The right drive wheel of a 14 kg robot hangs on a swinging arm that is also its gearbox. This is the arm's inner half. Datum: motor axis, which is the pivot, and the motor's mounting face; outward is positive.

- Motor: 42 mm body, 22 mm pilot, four M3 threads on a 35 mm circle.
- Pivot bush round the motor, from -12.5 to -0.2 mm: bore 48.05 mm, widening outward to 48.3.
- Gears on 4 mm dowels, 25.5 and 54.3 mm along the arm: tip radii 21 and 23.2 mm, inner faces at 6.5 and 12.5 mm.
- Axle at 84.3 mm: 608 bearing from 3 to 10 mm, 28 N static; its gear lies in the outer half.
- Outer half meets it at 16 mm; screws at (-15.6, ±15.6) and (106.3, ±22).
- Spring: 38 N along the arm, 60 mm above the pivot, hooked 12 mm along, at 14 mm.
- Stops, both on the wheel's cover: a rib bears on the case's top above the axle, 27 mm up, with 20 N as the robot stands; after 11° of drop the lug's front edge lands on the cover's deck, 40 mm above the pivot.
- Greased for life; dust outside.
- 2,000 a year.

One piece must hold gear centres, bearing, motor and pivot in line. I mould it in PA6 with 30 % glass, which is stiff and resists grease. The mould gives all the seats at once; only the 608 seat is bored afterwards, to 22.01 mm, so that the outer ring slides in.

The shell is 54 mm wide with 2.5 mm walls and a 3 mm floor. That leaves 1.2 mm beside the larger gear.

A 48 mm collar, 12 mm long, surrounds the motor and turns in the bush. Motor and pivot thus share one place, and the motor adds no length to the arm.

The dowels are pressed into 9 mm bosses that end 0.2 mm short of the gears. Under the bearing, a 16 mm recess keeps its inner ring free.

The spring's lug is 16 mm wide and 4 mm thick. It stands 33 mm out from the case: 38 × 33/(4 × 16²/6) = 7.3 MPa. A 3 mm eye takes the hook. The lug's front edge also stops the arm's drop; the sum leaves out that blow, so it must be tried on the first mouldings.

The part in build123d (millimetres):

```python
"""Right gear case."""

import math
from build123d import *

THIN = 2.5  # inner mouldings
DRAFT = 1  # degrees
LEAST_DRAFT = 0.6  # degrees, on tall walls and ribs
THIN_BLEND = THIN / 2
RIB_BLEND = 0.6
SIDES = (1, -1)  # above and below the arm's middle line
PILOT_29 = 2.3
CLEAR_3 = 3.4
SEAT_PLAY = 0.01
PIN_D = 4
STAGES = ((0.6, 17, 68), (0.8, 16, 56), (1, 15, 45))  # module, pinion, wheel: 42 to 1
SHAFTS = [sum(m * (a + b) / 2 for m, a, b in STAGES[:k]) for k in range(4)]  # motor, two clusters, axle
ARM = SHAFTS[3]
CASE_R = 27
CASE_SPLIT = 16
CASE_FLOOR = 3
CASE_SCREWS = [(x, s * y) for s in SIDES for x, y in ((-15.6, 15.6), (ARM + 22, 22))]
MOTOR_D = 42
MOTOR_SCREWS = [(17.5, 0), (0, 17.5), (-17.5, 0), (0, -17.5)]
COLLAR_D = 48
COLLAR_L = 12
LUG_HALF, LUG_Z, SPRING_ARM = 8, (12, 16), 60
CLUSTER_1_Z = (6.5, 11.5, 19.5)
CLUSTER_2_Z = (12.5, 18.5, 28)
GEAR_PIN_Z = (2, 5)
BEARING_608 = (8, 22, 7, 12.5)
EYE_D = 3
LUG_SEAT = 12
CUT = Mode.SUBTRACT


def lean(height, angle=DRAFT):
    return abs(height) * math.tan(math.radians(angle))


def prism(sketch, z0, z1, angle=DRAFT):
    """The sketch, true to size at z0, drawn out to z1 and narrowing by the draft angle."""
    with BuildPart() as part:
        extrude(Pos(0, 0, z0) * sketch, z1 - z0, dir=(0, 0, 1))
        if angle:
            neutral = Plane((0, 0, z0), z_dir=(0, 0, z1 - z0))
            draft(part.faces().filter_by(lambda f: abs(f.normal_at().Z) < 0.01), neutral, angle)
    return part.part


def rods(spots, z0, z1, d, angle=0):
    """Round bars of diameter d at z0."""
    planes = [Plane((x, y, z0), z_dir=(0, 0, z1 - z0)) for x, y in spots]
    high = abs(z1 - z0)
    return [Solid.make_cone(d / 2, d / 2 - lean(high, angle), high, p) if angle else Solid.make_cylinder(d / 2, high, p) for p in planes]


def bosses(spots, z0, z1, d, angle=DRAFT):
    add(rods(spots, z0, z1, d, angle))


def holes(spots, z0, z1, d, angle=0):
    add(rods(spots, z0, z1, d, angle), mode=CUT)


def pilots(spots, mouth, end, d):
    """Cored holes that narrow from their mouth."""
    holes(spots, mouth, end, d, LEAST_DRAFT)


def rounded_end(form, z, radius):
    """The form, with the rim of its flat end at z rounded."""
    with BuildPart() as part:
        add(form)
        fillet(flats(part, z).edges(), radius)
    return part.part


def flats(part, z):
    return part.faces().filter_by(Plane.XY).filter_by_position(Axis.Z, z - 0.01, z + 0.01)


def roots(part, z, way=1):
    """The edges in which walls and ribs rise (way 1) or hang (way -1) from the flat faces at z."""
    sides = set(part.faces().filter_by(lambda f: way * (f.center().Z - z) > 0.01).edges())
    return flats(part, z).edges().filter_by(lambda e: e in sides)


def case_form(z, inset):
    """One half of the gear case, from the split to z."""
    r = CASE_R - inset
    with BuildSketch() as outline:
        Circle(r)
        Rectangle(ARM + r, 2 * r, align=(Align.MIN, Align.CENTER))
        fillet(outline.vertices().group_by(Axis.X)[-1], 5 - inset)
    return prism(outline.sketch, CASE_SPLIT, z)


def case_room(z):
    return rounded_end(case_form(z, THIN), z, THIN_BLEND)


side = -1  # right; 1 gives the left case

axle, up = [(ARM, 0)], -side
bore, outside, width, _ = BEARING_608
with BuildPart() as case:
    add(case_form(0, 0))
    with BuildSketch() as lug:
        with Locations((0, up * (CASE_R + SPRING_ARM - 1) / 2)):
            RectangleRounded(2 * LUG_HALF, SPRING_ARM - CASE_R + 15, 3)
        with Locations((LUG_SEAT - EYE_D / 2 - 2, up * SPRING_ARM)):
            SlotOverall(EYE_D + 10, EYE_D + 4)
    add(prism(lug.sketch, LUG_Z[1], LUG_Z[0]))
    add(case_room(CASE_FLOOR), mode=CUT)
    bosses([(0, 0)], 0, -COLLAR_L, COLLAR_D, LEAST_DRAFT)
    fillet(roots(case, 0, -1), RIB_BLEND)
    holes([(0, 0)], 0, -COLLAR_L, MOTOR_D + 0.3, -LEAST_DRAFT)
    bosses([(SHAFTS[2], 0)], CASE_FLOOR, CLUSTER_2_Z[0] - 0.2, 9)
    bosses(axle, CASE_FLOOR, CASE_FLOOR + width, outside + 6)
    fillet(roots(case, CASE_FLOOR).filter_by(lambda e: e.is_closed), THIN_BLEND)
    bosses([(SHAFTS[1], 0)], CASE_FLOOR, CLUSTER_1_Z[0] - 0.2, 9)
    bosses(CASE_SCREWS, CASE_FLOOR, CASE_SPLIT, 7.4)
    holes(axle, CASE_FLOOR, CASE_SPLIT, outside + SEAT_PLAY)
    holes(axle, CASE_FLOOR - 1, CASE_FLOOR, 16)
    for x, z in zip(SHAFTS[1:], GEAR_PIN_Z):
        holes([(x, 0)], z, CASE_SPLIT, PIN_D - 0.04)
    pilots(CASE_SCREWS, CASE_SPLIT, CASE_FLOOR, PILOT_29)
    holes([(0, 0)], 0, CASE_FLOOR, 22.1)  # the motor's pilot
    holes(MOTOR_SCREWS, 0, CASE_FLOOR, CLEAR_3)
    holes([(LUG_SEAT - EYE_D / 2, up * SPRING_ARM)], *LUG_Z, EYE_D)  # eye for the spring's hook

result = case.part
```
